When a pool-cleaning robot is dragged over the pool's edge or crosses a raised drain cover, its belly needs one replaceable wear point that touches first. The point sits under a flat floor 2.5 mm thick, at a 10 mm hole, inside a raised ring whose inner radius is 22 mm; the running surface lies 14 mm below the floor's underside, and at least 4 mm of that must stay free. It carries up to 90 N, with 40 N along the surface, in chlorinated water, must be changed from inside the floor with a screwdriver, and 20,000 are needed a year. A motor block lies 5.5 mm above the floor's inside there, and has to come out before the screwdriver can reach.

Acetal slides well on tile and wears slowly, so the wear point is moulded from it. The tip stands 8.5 mm below the floor, which leaves 5.5 mm over flat ground.

The sideways 40 N acts 6.1 mm below the root of the cone, which is 8 mm across there: 244 N mm over 50 mm³ is about 5 MPa. A flange 36 mm across spreads the load on the thin floor, and three ribs 1.8 mm thick tie it to the cone.

A 9.7 mm shank centres the piece in its hole. It ends 0.2 mm below the floor's inside, so a washer 15 mm across and 1 mm thick and a 2.9 x 9.5 mm thread-forming screw clamp the floor and not the shank. Washer and screw head stand 3.4 mm high, within the 5.5 mm under the motor block. The screw's pilot hole stops 1.9 mm short of the tip, so it is hidden only while the piece is fresh. Wear opens it after 1.9 mm, and after 2.5 mm the screw's steel point would scrape the tile. The piece must therefore be changed once the tip has lost 1.5 mm and stands 7 mm below the floor.

The model, in FreeCAD:

```python
"""Underside pin. The three-ribbed wear point inside the raised ring under the floor. Z = 0 is the floor's underside, and the tip points down."""

import math
import FreeCAD as App
import Part
from FreeCAD import Vector

WALL = 2.5
LEAST_DRAFT = 0.6
SMALL_PILOT = 2.3


def outline(points):
    """A closed face in the XZ plane through corners (x, z) or (x, z, radius)."""
    spots, corners = [Vector(p[0], 0, p[1]) for p in points], []
    for k, p in enumerate(points):
        tip = spots[k]
        if len(p) > 2:
            come = (tip - spots[k - 1]).normalize()
            go = (spots[(k + 1) % len(spots)] - tip).normalize()
            turn = come.getAngle(go)
            inward = (go - come).normalize()
            r = p[2]
            leg = r * math.tan(turn / 2)
            corners.append((tip - come * leg, tip + inward * (r / math.cos(turn / 2) - r), tip + go * leg))
        else:
            corners.append((tip,))
    edges = []
    for corner, following in zip(corners, [*corners[1:], corners[0]]):
        if len(corner) > 1:
            edges.append(Part.Arc(*corner).toShape())
        edges.append(Part.LineSegment(corner[-1], following[0]).toShape())
    return Part.Face(Part.Wire(edges))


def slope(degrees):
    return math.tan(math.radians(degrees))


def bore(d, mouth, end, lead=0.5):
    """A cored hole going down, d across under the lead-in chamfer at its mouth; it narrows by the least draft."""
    r = d / 2
    return turned([(0, mouth), (r + lead, mouth), (r, mouth - lead), (r - (mouth - end) * slope(LEAST_DRAFT), end), (0, end)])


def turned(profile):
    """A profile of (radius, height) corners, revolved about Z."""
    return outline(profile).revolve(Vector(0, 0, 0), Vector(0, 0, 1), 360)


def around(shape, count, first=0.0):
    return [shape.rotated(Vector(0, 0, 0), Vector(0, 0, 1), first + 360 * k / count) for k in range(count)]


pin = turned([(0, 0), (18, 0), (17.5, -1.6), (4, -2.4), (2.4, -8.5, 1.5), (0, -8.5)])

rib = outline([(2, -1), (16, -1), (15, -3), (2, -4.6)])
rib.translate(Vector(0, -0.9, 0))
rib = rib.extrude(Vector(0, 1.8, 0))
pin = pin.multiFuse(around(rib, 3, 30)).removeSplitter()

boss = turned([(0, 0), (4.85, 0), (4.85, WALL - 0.7), (4.4, WALL - 0.2), (0, WALL - 0.2)])
pin = pin.fuse(boss).removeSplitter()
pin = pin.cut(bore(SMALL_PILOT, WALL - 0.2, -6.6))

result = pin
Part.show(result)
```
